Design the conductor that takes one signal line from a screw clamp to a contact spring inside a terminal base. Measure X from the base's middle, Y from the rail face and Z from the centre plane. The clamp's axis is at X 38, Z 2.8. Its cage window is 3 mm wide and spans Y 6.7 to 10.5 when open; a wire gauge 2.8 mm high must pass below the conductor, and an M2.5 screw presses on top with up to 1 kN. The spring's foot, 5.3 mm long, is welded on at X 9.5, Y 3.5, from Z 1.4 to 3.1. On the way, keep above Y 0.8 and below another line's bar, whose underside is at Y 2.7 from X 15 to 19. Another line's bridge lies at Z 4.7 up to X 18.8, where its lower edge is at Y 2.7 and its corner is rounded to 0.3 mm; stay 1.5 mm from it. It carries 5 A and 2.5 kA impulses (10/350 µs). The yearly need is 400,000.

The route drops from the clamp, passes under the other line and rises again to the spring, so I bend one strip of brass four times. A progressive die does this at 400,000 a year, with 1 mm inside radii on 0.8 mm strip.

In the clamp the bar is 2.6 mm wide, and its underside at Y 9.6 leaves 2.9 mm for the wire. Two grooves there, 0.2 mm deep, grip the conductor. A 45° slant leads down to a run centred on Y 1.3, and a short joggle lifts the end to the spring's foot.

From X 19.6 inward I notch away the outer 1.1 mm. The tail then ends at Z 3.0, 1.7 mm from the other line's bridge. The shoulder of the notch comes closest: it is 1.4 mm from the bridge's rounded corner in side view and 0.6 mm across, so √(1.4² + 0.6²) = 1.5 mm, with nothing to spare. The tail still has 1.5 x 0.8 = 1.2 mm², and a 2.5 kA impulse warms it by only about 21 K. Silver plating follows the welding.

The part in CadQuery (millimetres):

```python
"""Lower bar. X and Y count as in the brief, but Z counts from the bar's middle, which is the brief's Z 2.8."""

import math

import cadquery as cq

FLOOR = 12
INNER = 9.5
SCREW_Z = 2.8
CAGE_L = 4
BAR_T = 0.8
BAR_R = 1
BAR_W = 2.6
OPENING = 2.9
LOW = (38, 6.7)
TONGUE, SHELF, UNDER = OPENING + BAR_T / 2, 3.1, 1.3
LOWER_KNEE = 20.4
JOGGLE = 11.6
LOWER_PATH = [(LOW[0] + CAGE_L / 2, LOW[1] + TONGUE), (LOWER_KNEE + LOW[1] + TONGUE - UNDER, LOW[1] + TONGUE),
              (LOWER_KNEE, UNDER), (JOGGLE + SHELF - UNDER, UNDER), (JOGGLE, SHELF), (INNER - 2.5, SHELF)]
TAIL_X, TAIL_Z = 19.6, 3  # inward of TAIL_X the bar ends at TAIL_Z from the centre plane: 1.7 from the other line's bridge, 3 from the rail by way of the housing's seam, which lies 5.2 from that plane
SERRATIONS, SERRATION_L, SERRATION_W, SERRATION_DEEP = (0.9, 2.6), 1.4, 0.4, 0.2

# every bend is 45 degrees, so the corners of the two sides lie this far along x from the middle line's
SHIFT = BAR_T / 2 * math.tan(math.radians(22.5))
SIDES = (0, -SHIFT, -SHIFT, SHIFT, SHIFT, 0)
upper = [(x + dx, y + BAR_T / 2) for (x, y), dx in zip(LOWER_PATH, SIDES)]
lower = [(x - dx, y - BAR_T / 2) for (x, y), dx in zip(LOWER_PATH, SIDES)]

whole = cq.Workplane("XY").polyline(upper + lower[::-1]).close().extrude(BAR_W / 2, both=True)

# inside radius BAR_R, outside radius BAR_R + BAR_T
inside = [lower[1], upper[2], upper[3], lower[4]]
outside = [upper[1], lower[2], lower[3], upper[4]]
for corners, radius in ((inside, BAR_R), (outside, BAR_R + BAR_T)):
    for x, y in corners:
        whole = whole.edges("|Z").edges(cq.selectors.NearestToPointSelector((x, y, 0))).fillet(radius)

x, y = LOWER_PATH[0]
serrations = (
    cq.Workplane("XY")
    .pushPoints([(x - at, y - BAR_T / 2) for at in SERRATIONS])
    .box(SERRATION_W, 2 * SERRATION_DEEP, SERRATION_L)
)
tail = (
    cq.Workplane("XY", origin=(0, 0, TAIL_Z - SCREW_Z))
    .box(TAIL_X, FLOOR, BAR_W, centered=False)
)

result = whole.cut(serrations).cut(tail)
```
